Two bearings carry a shaft in a 21 mm bore, and the gap between them needs a filler. It has to keep dirt and the points of mounting screws off the shaft, and must not turn.

Measure from the lower bearing's upper face, z = 0; the upper bearing starts at z = 16.4 mm. Both bearings are seated by their own flanges, so the filler must never hold them apart. Their outer rings show end faces from 18.2 to 21 mm diameter. Everything inside that is shield or turning ring. The shaft is 11.98 mm across near the bearings and 11 mm between.

An M4 screw comes in radially at z = 11.9 mm, from either side. It may go 8 mm deep from an outer face 15 mm from the axis, so its tip may reach to 7 mm from the axis. There is no other load. We build 1,000 units a year with one in each.

It is a plain sleeve that carries nothing, so I turn it from 6061-T6 bar and anodise it. At 20.9 mm outside, the bore centres it. It is 16.2 mm long, which leaves 0.2 mm of end play, so both bearing flanges can seat.

Each end is relieved 0.4 mm deep out to 19 mm diameter. Only a narrow rim can touch, and it meets the outer ring, clear of the shield and inner ring. The 12.4 mm bore clears the shaft by 0.2 mm at its thickest.

A groove 12 mm wide runs all round, down to 13.4 mm diameter. At 14 mm it would be too shallow: a screw tip 7 mm from the axis would meet its floor with no gap, and any deeper it would press the sleeve toward the shaft. At 13.4 mm the tip stays 0.3 mm off the floor, from either side and however the sleeve is turned. The groove is centred along the length, so the sleeve fits either end up. The wall between screw and shaft is 0.5 mm.

The part in FreeCAD (millimetres):

```python
"""Bearing spacer. Stands still between the outer rings, and keeps the mounting screws and dirt off the shaft."""

import FreeCAD as App
import Part
from FreeCAD import Vector

EDGE = 0.3
BLOCK_BEARING_WIDTH, BLOCK_BEARING_FLANGE_T = 5, 1.1  # F6801ZZ
BLOCK_TOP_Z = 75.5
SLOT_Z = 50.2
LOWER_BEARING_Z = SLOT_Z - BLOCK_BEARING_FLANGE_T
SPACER_D, SPACER_BORE, SPACER_PLAY = 20.9, 12.4, 0.2  # centred by the block's bore; its end play lets both flanges seat
SPACER_GROOVE_D, SPACER_GROOVE_W, SPACER_RELIEF_D, SPACER_RELIEF = 13.4, 12, 19, 0.4  # the groove's floor stays 0.3 off the deepest screw's tip
SPACER_Z, UPPER_BEARING_Z = LOWER_BEARING_Z + BLOCK_BEARING_WIDTH, BLOCK_TOP_Z - BLOCK_BEARING_WIDTH
SPACER_L = UPPER_BEARING_Z - SPACER_Z - SPACER_PLAY

outer_r = SPACER_D / 2
bore_r = SPACER_BORE / 2
groove_r = SPACER_GROOVE_D / 2
relief_r = SPACER_RELIEF_D / 2
groove_bottom = (SPACER_L - SPACER_GROOVE_W) / 2
groove_top = (SPACER_L + SPACER_GROOVE_W) / 2
relief_top = SPACER_L - SPACER_RELIEF

# half section as (radius, z)
profile = [
    (bore_r, SPACER_RELIEF + EDGE / 2),
    (bore_r, relief_top - EDGE / 2),
    (bore_r + EDGE / 2, relief_top),
    (relief_r, relief_top),  # clear of the inner rings and shields
    (relief_r, SPACER_L),
    (outer_r - EDGE, SPACER_L),
    (outer_r, SPACER_L - EDGE),
    (outer_r, groove_top),
    (groove_r, groove_top),
    (groove_r, groove_bottom),
    (outer_r, groove_bottom),
    (outer_r, EDGE),
    (outer_r - EDGE, 0),
    (relief_r, 0),
    (relief_r, SPACER_RELIEF),
    (bore_r + EDGE / 2, SPACER_RELIEF),
]
points = [Vector(r, 0, z) for r, z in profile]
section = Part.Face(Part.makePolygon(points + points[:1]))
spacer = section.revolve(Vector(0, 0, 0), Vector(0, 0, 1), 360)

result = spacer
Part.show(result)
```
